- Stiff carrier inside a gripper's soft silicone pad, which is moulded round it and bonded to it. Users change pad and carrier together.
- Datum: x from the knuckle axis, negative forward; y from half height.
- Seat in the fingertip: x −19.7 to −51.3, 14.2 wide at the rear, 21.2 from x −29.5 forward, 3 deep. Its floor supports the full width from the rear to x −28, then the sides only outside y ±9.8 and the nose only beyond x −49.6.
- One M2 screw at x −23.7, head 3.8 across, clamps it.
- Magnets and 6 mm air cells in the silicone, centred at x −35 and −44.6, y ±3.8, must move freely over magnetic sensors behind.
- Push up to 64 N on the pad.
- 400 a year, plus spares.

A steel carrier would disturb the magnetic sensors, so this is 1 mm aluminium sheet. It is flat, so it is laser cut without any tool and tumbled to take off the burrs.

It follows the pad's whole outline with 0.1 mm of play in the seat. The silicone is then bonded right to its edge and has no loose lip to peel. One window, 17.7 x 15.6 mm, clears all the air cells and lets the silicone key through to the back.

What remains is a frame 2.7 mm wide at the sides and 3 mm at the nose, enough to reach the narrow ledges of the seat. Behind the window the plate is solid, with a 2.4 mm hole for the screw. From that hole to the window there are 5.6 mm of metal, so the head clamps on a full face.

The part in OpenSCAD (millimetres):

```openscad
// Pad backing. A frame under the whole outline of the pad.

$fn = 96;

PAD_HEIGHT = 21;
PAD_REAR = -19.8;
PAD_SHOULDER = -29.5;
PAD_END = -51.2;
PAD_SCREW = -23.7;
BACKING = 1;
GEL_WINDOW = [-48.2, -7.8, -30.5, 7.8];
SCREW_HOLE = 2.4;
eps = 0.01;

// The arc of radius r that rounds corner p between its neighbours a and b.
function eased(a, p, b, r) =
    let (
        u = (a - p) / norm(a - p),
        v = (b - p) / norm(b - p),
        half = acos(u * v) / 2,
        middle = p + (u + v) / norm(u + v) * r / sin(half),
        start = p + u * r / tan(half) - middle,
        first = atan2(start.y, start.x),
        sweep = -sign(cross(u, v)) * (180 - 2 * half),
        steps = ceil($fn * abs(sweep) / 360)
    )
    [for (i = [0:steps])
        let (angle = first + sweep * i / steps)
        middle + r * [cos(angle), sin(angle)]];

function xy(c) = [c.x, c.y];

// A polygon through [x, y], or [x, y, radius] where the corner is rounded.
module outline(corners) {
    n = len(corners);
    polygon([
        for (i = [0:n - 1])
            let (c = corners[i])
            each len(c) > 2
                ? eased(xy(corners[(i + n - 1) % n]), xy(c), xy(corners[(i + 1) % n]), c[2])
                : [c]
    ]);
}

module window(x0, y0, x1, y1, radius) {
    outline([[x0, y0, radius], [x1, y0, radius], [x1, y1, radius], [x0, y1, radius]]);
}

// The outline of the pad and its backing.
module pad_plan() {
    half = PAD_HEIGHT / 2;
    r = 1.6;
    upper = [
        [PAD_REAR, 7, r],
        [PAD_SHOULDER + 3.5, 9.4],
        [PAD_SHOULDER, half, 2],
        [PAD_END, half, r]
    ];
    lower = [
        for (i = [len(upper) - 1:-1:0])
            let (c = upper[i])
            len(c) > 2 ? [c.x, -c.y, c[2]] : [c.x, -c.y]
    ];
    outline(concat(upper, lower));
}

difference() {
    linear_extrude(BACKING)
        difference() {
            pad_plan();
            window(GEL_WINDOW[0], GEL_WINDOW[1], GEL_WINDOW[2], GEL_WINDOW[3], 2);
        }

    // pad screw
    translate([PAD_SCREW, 0, -eps])
        cylinder(d = SCREW_HOLE, h = BACKING + 2 * eps);
}
```
